A servo motor drives a camera slider's screw through a coupling. This part holds the motor in line with the screw. Origin: screw axis on the mounting plate's face; y toward the motor, x across, z up.

- Mounting plate: M5 threads, 8 mm deep, at x = ±37, z = ±8. A centring ring, 49.96 mm across, stands 2 mm proud.
- Motor: 60 mm square flange, pilot 49.96 × 3 mm, four M5 holes on a 70 mm circle, shaft 30 mm long, 1.8 kg.
- Coupling: 30 mm across, y = 2 to 37. The motor's hub fills y = 26 to 37 and needs the full shaft in it. Its clamp screw, at y = 31.5 and 11 mm off axis, is tightened from above after the motor is on.
- Four 12 mm square bars run past, centred at x = ±46, z = 30 and -26.
- Torque: 2.5 Nm peak.
- 40 a year.

Alignment decides this part. One 50 mm bore runs right through and takes the centring ring at one end and the motor's pilot at the other, so both ends share one axis. It is milled from 6061 and anodised.

The shaft must reach back to y = 26, so the body is 26 + 30 = 56 mm long. It is 60 mm square like the motor's flange. The four M5 motor threads are 11 mm deep and lie in the corners, where 7.5 mm of metal remains toward the bore.

The plate's threads lie outside the body, so a 9 mm flange carries ears out to x = ±44. They are 28 mm high at the tips and pass between the upper and lower bars.

A window 30 mm wide, from y = 12 to 44, opens the top over the motor hub's clamp screw. The screw-side hub is tightened before the housing goes on.

The model, in CadQuery:

```python
"""Coupling housing."""

import cadquery as cq

PITCH = {3: 0.5, 4: 0.7, 5: 0.8, 6: 1.0}
CLEAR = {3: 3.4, 4: 4.5, 5: 5.5, 6: 6.6}
LEAD_IN = 0.5
RETAINER_D = 50
HOUSING_L, EAR_T, EAR_OUT, EAR_H, WINDOW, WINDOW_Y = 56, 9, 44, 28, (30, 32), 28
EAR_SCREWS = [(sx * 37, sz * 8) for sx in (-1, 1) for sz in (-1, 1)]
MOTOR = 60
MOTOR_CIRCLE = 70
MOTOR_SCREWS = [(sx * MOTOR_CIRCLE / 8 ** 0.5, sz * MOTOR_CIRCLE / 8 ** 0.5) for sx in (-1, 1) for sz in (-1, 1)]


def both_sides(half):
    return [*half, *[(-x, z) for x, z in reversed(half)]]


def across(y):
    """The workplane across the screw's axis: u is x, v is z, and it faces -y, away from the motor."""
    return cq.Workplane("XZ", origin=(0, y, 0))


def drill_depth(size, thread):
    return thread + 2 * PITCH[size]


MOTOR_THREAD = 11

ears = (
    across(0)
    .polyline(both_sides([(MOTOR / 2, -MOTOR / 2), (EAR_OUT, -EAR_H / 2), (EAR_OUT, EAR_H / 2), (MOTOR / 2, MOTOR / 2)]))
    .close()
    .extrude(-EAR_T)
    .edges("|Y")
    .fillet(3)
)
body = across(EAR_T).rect(MOTOR, MOTOR).extrude(EAR_T - HOUSING_L).edges("|Y").fillet(3)

# window for the coupling's key
window = (
    cq.Workplane("XY")
    .center(0, WINDOW_Y)
    .rect(*WINDOW)
    .extrude(MOTOR / 2)
    .edges("|Z")
    .fillet(5)
)

housing = (
    ears.union(body)
    .cut(across(0).circle(RETAINER_D / 2).extrude(-HOUSING_L))
    .edges(cq.selectors.RadiusNthSelector(-1))
    .chamfer(LEAD_IN)
    .copyWorkplane(across(0))
    .pushPoints(EAR_SCREWS)
    .hole(CLEAR[5], EAR_T)
    .copyWorkplane(cq.Workplane("ZX", origin=(0, HOUSING_L, 0)))
    .pushPoints(MOTOR_SCREWS)
    .cboreHole(5 - PITCH[5], 5, MOTOR_THREAD, drill_depth(5, MOTOR_THREAD))
    .cut(window)
)

result = housing
```
